On top of a lifting beam, one member at each end has to gather the forces of two ropes and a guide post. Distances run outward from the machine's centre. The beam's cross ties, 100 mm wide, lie at 1,400 and 2,750 mm, and the member stands on them. The post, 140 mm square, stands on its top at 2,750. Tubes 60 mm square from the ropes meet its sides at 1,805 and 1,945, with their undersides level with its own.

The ropes pull it up with 9.2 kN in all. When the bridge brakes along the track, the post's foot twists it about its length with up to 2.3 kN m. Twelve are needed a year.

Twist decides the section: an open channel would wind up under the post, while a closed tube hardly notices. In a 160 × 140 × 5 tube, 2.3 kN m gives 2.3 × 10⁶/(2 × 155 × 135 × 5) = 11 MPa.

The ropes bend it between the ties. 9.2 kN at 475 mm from one tie and 875 from the other makes 2.8 kN m, or 22 MPa.

Its 160 mm width, less the two rounded corners, leaves a 140 mm flat that just seats the post's foot, and its 140 mm high flanks take the rope tubes with plain welds at the top and sides. Below, the tubes face its rounded corner, and the weld fills a gap that opens from 1 mm at the inside of their 5 mm wall to 10 mm at the outside. At 1,600 mm long it runs from 1,300 to 2,900, past both ties and the post. S355 tube is sawn square, and the ties, the rope tubes and a spigot for the post are welded to it, so it needs no holes.

The part in FreeCAD (millimetres):

```python
"""Spine. z runs along it from its middle, which lies 2,100 mm from the machine's centre; x runs across it and y up."""

import FreeCAD as App
import Part
from FreeCAD import Vector

# a length of stock, centred on its own z axis
w, h, wall, length = 160, 140, 5, 1600


def rounded_bar(w, h, radius):
    """A solid bar with rounded long edges."""
    bar = Part.makeBox(w, h, length, Vector(-w / 2, -h / 2, -length / 2))
    long_edges = [e for e in bar.Edges if abs(e.CenterOfMass.z) < 0.001]
    return bar.makeFillet(radius, long_edges)


outside = rounded_bar(w, h, 2 * wall)
inside = rounded_bar(w - 2 * wall, h - 2 * wall, wall)

result = outside.cut(inside)
Part.show(result)
```
